Closes the back of an android's chest. Datum: x from the middle, y backward from the shoulders' axis, z up from the seat.

- Outer form: the sculpted torso, z 312 to 578, up to about 102 mm deep. Two front shells meet it at y 0.
- Frame plate inside, rear face at y 34.8: M4 threads at x ±100, z 490 and x ±60, z 340.
- Shoulder blocks: out to x ±160, y ±30, z 450 to 528. The arms need the sides open beyond x ±162.
- Neck: 100 mm free about y -16.
- Loudspeaker and fan, about 50 mm square with holes on 40 × 40 mm, at x ±45, z 455, mounted at y 88. They need openings for sound and air.
- Soft covers are screwed on at x ±95, z 326 and x ±112, z 563.
- Indoors, touched by visitors. 20 a year.

A sculpted shell with this many fixing points would need a costly mould, and 20 a year won't pay for one. Sintered PA12 gives wall, posts and bosses in one piece, which is then painted.

The wall is 3 mm. At arm and neck openings the cut meets it at a slant, so the inside stops short and leaves a land of 1.5 mm, not a knife edge. Notches clear the shoulder blocks by 1 mm. At the front shells the edge stops at y 0.4, half of a 0.8 mm gap.

The frame lies deep inside, so four tubes of 13 mm run from the wall down to it. M4 screws sink through them onto floors 4 mm thick, and tightening them doesn't bend the wall.

Loudspeaker and fan each get four 7 mm posts and five slots of 40 × 4 mm. Four bosses, 11 mm across, take tapping screws for the soft covers.

Four tapping screws of 2.9 × 6.5 mm hold the loudspeaker: they pass its 1.5 mm rim and go 5 mm in. The next length, 9.5 mm, would go 8 mm in, but the pilot hole in its upper outer post is only 6.9 mm deep, and the shell's outer face lies 8.4 mm from the post's end. The screw would jam or break through the paint.

The fan is 10 mm thick, so its 2.9 × 16 mm screws go 6 mm in. For them the pilot holes run on to the middle of the wall. Ended 1 mm sooner, the one in the fan's upper outer post would be 5.9 mm deep, and its screw would meet the bottom before it clamps the fan.

CAD program (build123d, mm):

```python
"""Back shell."""

import math
from bisect import bisect
from functools import cache
from build123d import *

NECK = Vector(0, -16, 650)  # the three neck axes cross here
SHOULDER_Z = 496
CUT = Mode.SUBTRACT
TORSO = [(0, 152, -130, 96, -15, 4.4, 3.4), (30, 159, -134, 105, -15, 4.4, 3.4), (70, 161, -135, 108, -15, 4.4, 3.4), (110, 156, -127, 104, -12, 3.8, 3.2),
         (145, 148, -113, 96, -10, 3, 3), (190, 139, -109, 88, -8, 2.7, 2.9), (230, 133, -107, 84, -8, 2.6, 2.8), (275, 131, -107, 84, -6, 2.5, 2.8),
         (325, 137, -108, 90, -2, 2.4, 3), (385, 141, -106, 99, 0, 2.4, 3.2), (420, 152, -103, 102, 0, 2.3, 3.2), (450, 166, -99, 101, 0, 2.2, 3),
         (490, 175, -88, 96, 2, 2.1, 2.8), (520, 174, -75, 86, 4, 2.2, 2.6), (540, 163, -66, 75, 6, 2.1, 2.4), (556, 138, -62, 65, 6, 1.9, 2.2),
         (575, 102, -61, 55, 2, 1.8, 2.1), (596, 75, -63, 46, -6, 1.9, 2), (617, 60, -66, 41, -13, 2, 2), (634, 54.5, -69, 38.5, -16, 2, 2), (650, 54, -70, 38, -16, 2, 2)]
SHELL = 3
LAND = 1.5  # what is left of a wall where it is cut off at a slant


def between(rows, z):
    """The row at height z, on curves that pass through the given rows and never overshoot them."""
    k = min(max(bisect([r[0] for r in rows], z) - 1, 0), len(rows) - 2)
    h = rows[k + 1][0] - rows[k][0]
    t = (z - rows[k][0]) / h

    def slope(j, i):
        p, q = ((rows[m + 1][i] - rows[m][i]) / (rows[m + 1][0] - rows[m][0]) for m in (max(j - 1, 0), min(j, len(rows) - 2)))
        return 2 * p * q / (p + q) if p * q > 0 else 0
    return [(1 + 2 * t) * (1 - t) ** 2 * rows[k][i] + t * (1 - t) ** 2 * h * slope(k, i) + t * t * (3 - 2 * t) * rows[k + 1][i] + t * t * (t - 1) * h * slope(k + 1, i)
            for i in range(1, len(rows[0]))]


def ramp(v, start, end):
    t = min(max((v - start) / (end - start), 0), 1)
    return t * t * (3 - 2 * t)


def swell(bumps, x, z):
    return sum(h * math.exp(-((x - m) / w) ** 2 - ((z - at) / t) ** 2) for bx, at, w, t, h in bumps for m in {bx, -bx})


def chest(x, z):
    """Breast muscles over their crease, the groove between them, ribs, collar bones and the sinews of the throat."""
    x = abs(x)
    crease = 376 + 62 * ramp(x, 75, 165)
    breast = 8 * ramp(z, crease - 10, crease + 16) * (1 - ramp(z, 420, 510)) * (0.55 + 0.45 * ramp(x, 0, 45)) * (1 - ramp(x, 105, 160))
    collar = 4 * math.exp(-((z - 549 - 0.06 * x) / 8) ** 2) * ramp(x, 5, 28) * (1 - ramp(x, 70, 130))
    sinew = 3 * math.exp(-((x - 14 - 0.36 * (z - 560)) / 9) ** 2) * ramp(z, 552, 570) * (1 - ramp(z, 600, 630))
    return breast + collar + sinew + swell([(42, 352, 30, 16, 3), (0, 611, 10, 10, 3)], x, z)


def surface(rows, z, turn, out=0.0, relief=None):
    """The point at height z and at that turn from the front, moved out square to the form, and then forward by the relief."""
    def plain(z, turn):
        half, front, back, mid, *full = between(rows, z)
        s, c = math.sin(turn), math.cos(turn)
        n = full[c < 0]
        r = (abs(s) ** n + abs(c) ** n) ** (-1 / n)
        return Vector(half * r * s, mid - r * c * (mid - front if c > 0 else back - mid), z)
    p = plain(z, turn)
    if out:
        p += (plain(z, turn + 0.01) - plain(z, turn - 0.01)).cross(plain(z + 0.2, turn) - plain(z - 0.2, turn)).normalized() * out
    return p - Vector(0, relief(p.X, p.Z) * ramp(math.cos(turn), 0, 0.4), 0) if relief else p


def spot(rows, x, z, out=0.0, relief=None, back=False):
    """A place on a form's front or back, with z square to it."""
    low, high = 0, math.pi / 2
    for _ in range(20):
        mid = (low + high) / 2
        turn = math.copysign(math.pi - mid if back else mid, x)
        low, high = (mid, high) if abs(surface(rows, z, turn).X) < abs(x) else (low, mid)
    at = lambda dz, dt: surface(rows, z + dz, turn + dt, out, relief)
    along = at(0, 0.03) - at(0, -0.03)
    return Location(Plane(at(0, 0), along, along.cross(at(3, 0) - at(-3, 0))))


def skinned(sections):
    """A loft through many closed sections, the first and last of them flat. Rails down the back and the front keep it from bulging."""
    count = len(sections[0])
    profiles = [Edge.make_spline([*s, s[0]], parameters=steps(0, 1, count)) for s in sections]
    rails = [Edge.make_spline([s[k] for s in sections], parameters=steps(0, 1, len(sections) - 1)) for k in (0, count // 2, 0)]
    side = Face.make_gordon_surface(profiles, rails)
    ends = [Face(Wire(e)) for e in side.edges() if (e @ 0 - e @ 1).length < 1e-3]
    return Solid(Shell([side, *ends]))


def form(rows, levels, out=0.0, relief=None, count=40, crowd=0.0, rough=None):
    """A smooth solid through sections at these levels. crowd gathers a section's points in front; rough(z, turn) adds to out."""
    turns = [t - crowd * math.sin(t) for t in (math.pi * (2 * k / count - 1) for k in range(count))]
    sections = [[surface(rows, z, t, out + (rough(z, t) if rough else 0), relief) for t in turns] for z in levels]
    for k in (0, -1):  # flat ends
        z = sum(p.Z for p in sections[k]) / count
        sections[k] = [Vector(p.X, p.Y, z) for p in sections[k]]
    return skinned(sections)


def landed(room, *ends):
    """A shell's room that stops short of each plane which cuts the shell off, and goes on as the opening there: the edge keeps a land."""
    with BuildPart() as way:
        add(room)
        for end in ends:
            split(bisect_by=end.offset(-LAND), keep=Keep.BOTTOM)
        for end in ends:
            extrude(section(room, end, mode=Mode.PRIVATE), 2 * LAND, both=True)
    return way.part


def steps(low, high, count):
    return [low + (high - low) * k / count for k in range(count + 1)]


def rod(a, b, d):
    a, b = Vector(a), Vector(b)
    return Solid.make_cylinder(d / 2, (b - a).length, Plane(a, z_dir=b - a))


def post(place, d, low, high):
    return place * Solid.make_cylinder(d / 2, high - low, Plane.XY.offset(low))


def block(x0, x1, y0, y1, z0, z1):
    return Solid.make_box(abs(x1 - x0), abs(y1 - y0), abs(z1 - z0), Plane((min(x0, x1), min(y0, y1), min(z0, z1))))


SEAM = 0.4  # half the gap between two shells
CHEST_LOW = 312
CHEST_HIGH = 578
CHEST_SIDE = 162
NECK_WAY, THROAT_W = 100, 62  # the neck's opening, and its notch in the front shells; a soft cover hides both
RIB_Y, RIB_T = 30, 4.76  # the chest frame's two plates
BACK_SCREWS = [(100, 490), (60, 340)]
WELL_D, WELL_BORE, WELL_FLOOR = 13, 8.5, 4
BACK_UPPER_STUDS = [(95, 326)]
BIB_BACK_STUDS = [(112, 563)]
STUD_PILOT, STUD_BOSS = 3.8, 11
VENTS, VENT_Y, VENT_PITCH = [(-45, 455), (45, 455)], 88, 20  # loudspeaker and fan on posts in the back shell: x, z


def studs(places, back=False, sides=(1, -1), out=0.0):
    return [spot(TORSO, s * x, z, out, chest, back) for s in sides for x, z in places]


def add_stud_bosses(places):
    add([post(p, STUD_BOSS, -12, -1) for p in places])
    add([post(p, STUD_PILOT, -13, 2) for p in places], mode=CUT)


@cache
def chest_outside():
    return form(TORSO, [*range(CHEST_LOW, 530, 9), *range(536, CHEST_HIGH + 1, 7)], 0, chest, 48, 0.3)


@cache
def chest_wall():
    room = form(TORSO, [CHEST_LOW - 4, *range(CHEST_LOW + 9, 530, 9), *range(536, 594, 7)], -SHELL, chest, 48, 0.3)
    with BuildPart() as wall:
        add(chest_outside())
        add(landed(room, Plane.YZ.offset(CHEST_SIDE), Plane.ZY.offset(CHEST_SIDE), Plane.XY.offset(CHEST_HIGH)), mode=CUT)
        add([block(s * CHEST_SIDE, s * 200, -150, 150, 300, 600) for s in (1, -1)], mode=CUT)  # the arm holes
        add([block(s * 146, s * 200, -RIB_Y - 1, RIB_Y + 1, SHOULDER_Z - 47, SHOULDER_Z + 33) for s in (1, -1)], mode=CUT)
        add([rod((0, NECK.Y, 520), (0, NECK.Y, 600), NECK_WAY), block(-THROAT_W / 2, THROAT_W / 2, -100, NECK.Y, 520, 600)], mode=CUT)
    return wall.part


def add_wells(places, back):
    """Tubes that sink the shell's screws down to the rib."""
    way = 1 if back else -1
    for x, z in places:
        top = spot(TORSO, x, z, 0, chest, back).position.Y
        with BuildPart(mode=Mode.PRIVATE) as well:
            add(rod((x, way * (RIB_Y + RIB_T), z), (x, top + way * 8, z), WELL_D))
            add(chest_middle(), mode=Mode.INTERSECT)
        add(well.part)
        add([rod((x, way * (RIB_Y + RIB_T + WELL_FLOOR), z), (x, way * 130, z), WELL_BORE), rod((x, 0, z), (x, way * 130, z), 4.5)], mode=CUT)


@cache
def chest_middle():
    return form(TORSO, range(325, 520, 12), -SHELL / 2, chest, 32, 0.3)


PILOT = 2.3


def corners(x, y):
    return [(sx * x, sy * y) for sx in (1, -1) for sy in (1, -1)]


with BuildPart() as back:
    add(chest_wall())
    add(block(-200, 200, SEAM, 150, 300, 600), mode=Mode.INTERSECT)
    add_wells([(s * x, z) for x, z in BACK_SCREWS for s in (1, -1)], True)
    add_stud_bosses(studs(BACK_UPPER_STUDS + BIB_BACK_STUDS, True))
    with BuildSketch(Plane.XZ.offset(-80)):  # slots for sound and air
        with Locations(*VENTS):
            with GridLocations(0, 7, 1, 5):
                SlotOverall(40, 4)
    extrude(amount=-40, mode=CUT)
    for x, z in [(cx + x, cz + z) for cx, cz in VENTS for x, z in corners(VENT_PITCH, VENT_PITCH)]:
        top = spot(TORSO, x, z, -SHELL / 2, None, True).position.Y
        add(rod((x, VENT_Y, z), (x, top, z), 7))
        add(rod((x, VENT_Y, z), (x, top, z), PILOT), mode=CUT)  # the loudspeaker's screws go 5 in, the fan's 6

result = back.part
```
